A plastic sensor ring is clamped by two M2 screws that pass through arc slots in its rim. Under each screw head goes one of these clips, to spread the force and stay in line while the screw turns. The yearly need is 10,000.

Measured from the screw's axis:
- slot below: 2.3 mm wide, running across the clip;
- rim's outer edge: 2.3 mm outward;
- one of the two clips sits on a raised part of the rim, which ends 0.65 mm to the side when the ring is set for the drive's full stroke;
- below the rim's top there are 2.3 mm of height before the next part;
- outward, a hexagon key must pass 3.7 mm away;
- inward, a boss stands 3.8 mm away;
- screw head: Ø3.8, tightened to 0.19 N m, about 475 N.

The ring is glass-filled nylon and gets shifted a few times in its life, so the clip must not dig in. It is used indoors and stays in sight.

A bare screw head would rest on two slivers beside the slot, 3.2 mm² in all, and press the nylon with 150 MPa. A pad 4 mm square bears on about 6.8 mm² and brings that down to 70 MPa. For the clip on the raised part this fails at the full-stroke setting, as the ring now stands: with the end only 0.65 mm to the side, the pad hangs over it, bears on only about 4.6 mm², and presses the edge with about 2 x 475 / (3 x 0.65 x 2.0) = 240 MPa, so it digs in. The ring's designer is therefore asked to lengthen the raised part by 2 mm at that end before the ring is made. It then ends 0.65 + 2 = 2.65 mm to the side and carries the whole pad, which reaches 2 mm, so that the 70 MPa hold there too.

At 10,000 a year this is a stamping: stainless 304 strip, 0.4 mm thick, with one bend, and no plating needed on a part that stays in sight. The corners are cut 0.5 mm so that they don't dig in when the ring is shifted.

The leg, 2.4 mm wide, folds down over the rim's edge. Its inner face stands 0.4 mm off the rim, so it drops on easily, and after a turn of about 20° it meets the edge and stops the clip. It reaches 1.8 mm down, 0.5 short of the part below, and its outer face at 3.1 mm leaves room for the key. The hole is 2.2 for the M2 screw.

The model, in build123d:

```python
"""Clip. A washer with a leg over the rim's edge, which keeps it from turning with its screw."""

from build123d import *

M2_CLEAR = 2.2
SCREW_R = 12.5
CLIP_T, CLIP_W, CLIP_OUT, CLIP_LEG = 0.4, 2.4, 15.6, 2.2
CLIP_PAD, CLIP_CORNER, CLIP_BEND = 4, 0.5, 0.4

out = CLIP_OUT - SCREW_R
with BuildPart() as clip:
    with BuildSketch(Plane.XZ) as side:
        Polygon((0, 0), (out - CLIP_T, 0), (out - CLIP_T, CLIP_T - CLIP_LEG), (out, CLIP_T - CLIP_LEG), (out, CLIP_T), (0, CLIP_T), align=None)
        fillet(side.vertices().sort_by_distance((out - CLIP_T, 0))[0], CLIP_BEND)
        fillet(side.vertices().sort_by_distance((out, CLIP_T))[0], CLIP_BEND + CLIP_T)
    extrude(amount=CLIP_W / 2, both=True)
    with BuildSketch() as pad:
        Rectangle(CLIP_PAD, CLIP_PAD)
        chamfer(pad.vertices(), CLIP_CORNER)
    extrude(amount=CLIP_T)
    Hole(M2_CLEAR / 2)

result = clip.part
```
